Please design the fixed contact for the normally closed signal circuit of a motor contactor. It takes 10 A from a control screw to a silver tip. Two face each other in each contactor, so we need 400,000 a year.

Measure from the screw's axis on the contact's front face. "Inward" is towards the moving carrier.

- Screw: M3.5 x 0.6, its end 6.7 mm behind the face, tightened to about 1.2 N·m. Its washer is 8.8 mm wide and 7.4 mm long.
- Housing: two side grooves, 13.2 mm across, with 11.4 mm between their edges at the inner end and 11.6 mm at the outer. They stop 4.5 mm inward and are open at the housing's end, 4.3 mm outward. Further in, a wall from 24.2 to 27.2 mm has a slot 6.7 x 2.15 mm. Its middle 3.8 mm is 1 mm deeper to the rear, so that the tip, 0.8 mm thick, passes through with the contact.
- Tip: 3.5 mm across, on the rear face, 31.5 mm inward. A sprung bridge presses on it with 0.8 N.
- Carrier: its face is 35.7 mm inward.

The air reaches 40 °C.

One flat piece can be the screw terminal, the conductor and the seat for the tip. I blank it from 2 mm brass, which conducts well enough here, takes a thread and can be drawn.

The arm is 6.5 mm wide, so 10 A is 10 / (6.5 x 2) = 0.8 A/mm². It ends 34.2 mm inward, 1.5 mm short of the carrier. Only 4.3 mm of it overhangs between the wall and the tip's centre, so 0.8 N hardly bends it.

A 2 mm sheet holds only 2 / 0.6 = 3.3 pitches of thread. The die therefore draws a collar 1.5 mm to the rear, which makes 5.8 pitches.

The plate round the screw is 13 mm wide, and the grooves stop it turning as the screw is tightened. Its shoulders end 2.5 mm outward, which leaves 1.8 mm of groove to be heat staked shut behind them. Between the stakes an 8 mm nose runs on to 4.2 mm, so the whole length of the washer has metal under it.

The model, in build123d:

```python
"""NC contact."""

from build123d import *

DRAFT = 0.5
NC_Y = 40.2
LUG_T = 2
LUG_W = 13
LUG_Y = (-4.5, 2.5)
LUG_NOSE = (8, 4.2)
LUG_ARM = 6.5
LUG_COLLAR = 1.5
LUG_END = 6
CONTROL_D = 3.5
CUT = Mode.SUBTRACT
PLANES = {"x": Plane.YZ, "y": Plane.ZX, "z": Plane.XY}


def span(width, middle=0):
    return middle - width / 2, middle + width / 2


def drafted(sketch, ends, along, mode, angle):
    """Extrudes a sketch from ends[0] to ends[1]; it narrows by the draft angle on the way."""
    plane, depth = PLANES[along].offset(ends[0]), ends[1] - ends[0]
    solid = Solid.extrude(plane * sketch.face(), plane.z_dir * depth)
    sides = [f for f in solid.faces() if abs(f.normal_at().dot(plane.z_dir)) < 0.5]
    add(solid.draft(sides, plane, angle if depth > 0 else -angle) if angle else solid, mode=mode)


def pad(x, y, z, mode=Mode.ADD, along="z", r=0, angle=DRAFT):
    """A rectangular pad or pocket between three pairs of limits."""
    u, v, ends = {"x": (y, z, x), "y": (z, x, y), "z": (x, y, z)}[along]
    with BuildSketch(mode=Mode.PRIVATE) as outline:
        with Locations((sum(u) / 2, sum(v) / 2)):
            Rectangle(abs(u[1] - u[0]), abs(v[1] - v[0]))
        if r:
            fillet(outline.vertices(), r)
    drafted(outline.sketch, ends, along, mode, angle)


def boss(d, ends, mode=Mode.ADD, along="z", angle=DRAFT):
    """A round boss or hole at the present locations."""
    with BuildSketch(mode=Mode.PRIVATE) as outline:
        Circle(d / 2)
    drafted(outline.sketch, ends, along, mode, angle)


arm = NC_Y - LUG_END

with BuildPart() as part:
    for width, y, r in ((LUG_W, LUG_Y, 0.4), (LUG_NOSE[0], (0, LUG_NOSE[1]), 1), (LUG_ARM, (-arm, 0), 1)):
        pad(span(width), y, (0, -LUG_T), r=r, angle=0)
    boss(CONTROL_D + LUG_T, (0, -LUG_T - LUG_COLLAR), angle=0)
    boss(CONTROL_D, (0, -LUG_T - LUG_COLLAR), CUT, angle=0)

result = part.part
```
